Cabinet doors of about 6 kg hang on upright pins and lift off for cleaning. Blocks on the post hold the pins fast; blocks on the door turn on them.

- The pin's axis stands 13 mm from the mounting face, on post and door alike.
- The pin is nominally 8 mm: a fixed part 8.03 mm across and 15 long, and a turning part 7.8 mm across that enters 14 mm. Its nose tapers to 4 mm.
- The door is dropped on three pins at once, by eye.
- Post and door have two clearance holes for M4 screws, 8 and 24 mm from the block's pin end. The screws come from behind and reach 5.7 mm into the block.
- Sideways load: 79 N at the outer hinges.
- Warm, greasy, wiped daily.
- Yearly: 4,800 for posts and 4,800 for doors.

Both places ask for the same pin distance and screws, so one block serves post and door, 9,600 a year. That pays for an extrusion: 6063 aluminium, sawn to 32 mm, drilled, reamed, tapped and anodised.

The section is 16 x 20 mm. It leaves 4 mm of metal on either side of the 8 mm bore and 3 mm in front, and its front corners are chamfered by 3 mm. On the door, 79 N over about 9 mm of plain pin gives only 1 MPa of bearing pressure.

The bore is reamed 15 mm deep, and its mouth is countersunk to 9.6 mm. With a 4 mm pin tip, the door finds its place from (9.6 − 4) / 2 = 2.8 mm aside.

The M4 threads are 7.5 mm deep, which covers the screws' reach and ends 1.5 mm short of the bore. The drill for the one nearer the pin end does break into the bore, so the bore is reamed afterwards.

The part in CadQuery (millimetres):

```python
"""Hinge block. Serves on the post, where the pin is pressed in, and on the door, where it turns."""

from math import radians, tan
import cadquery as cq

BLOCK_W, BLOCK_H, BLOCK_BACK, BLOCK_NOSE, BLOCK_CHAMFER = 16, 32, 13, 7, 3
BLOCK_SCREWS, BLOCK_TAP, BLOCK_CORE, BLOCK_DRILL = (8, 24), 7.5, 3.3, 10
PIN_D = 8
PIN_IN = 15
PILOT_D, PILOT_DEPTH = PIN_D - 0.2, PIN_IN + 1  # drilled before reaming
BLOCK_MOUTH = 9.6


def turned(*profile):
    """A solid of revolution about z, from (radius, z) corners."""
    return cq.Workplane("XZ").polyline(profile).close().revolve(360, (0, 0, 0), (0, 1, 0))


def blind_hole(d, depth, drill, drill_depth):
    """A reamed or tapped hole along z, with the drill's point below it."""
    return turned((0, 0), (d / 2, 0), (d / 2, depth), (drill / 2, depth), (drill / 2, drill_depth), (0, drill_depth + drill / 2 / tan(radians(59))))


block = (
    cq.Workplane("XY")
    .center(0, (BLOCK_BACK - BLOCK_NOSE) / 2)
    .rect(BLOCK_W, BLOCK_BACK + BLOCK_NOSE)
    .extrude(BLOCK_H)
    .edges("|Z and <Y")
    .chamfer(BLOCK_CHAMFER)
    .edges("|Z")
    .fillet(1)
    .cut(blind_hole(PIN_D, PIN_IN, PILOT_D, PILOT_DEPTH))
    .cut(turned((0, 0), (BLOCK_MOUTH / 2, 0), (0, BLOCK_MOUTH / 2)))
)

screw_hole = blind_hole(4, BLOCK_TAP, BLOCK_CORE, BLOCK_DRILL).rotate((0, 0, 0), (1, 0, 0), 90)
for z in BLOCK_SCREWS:
    block = block.cut(screw_hole.translate((0, BLOCK_BACK, z)))

result = block
```
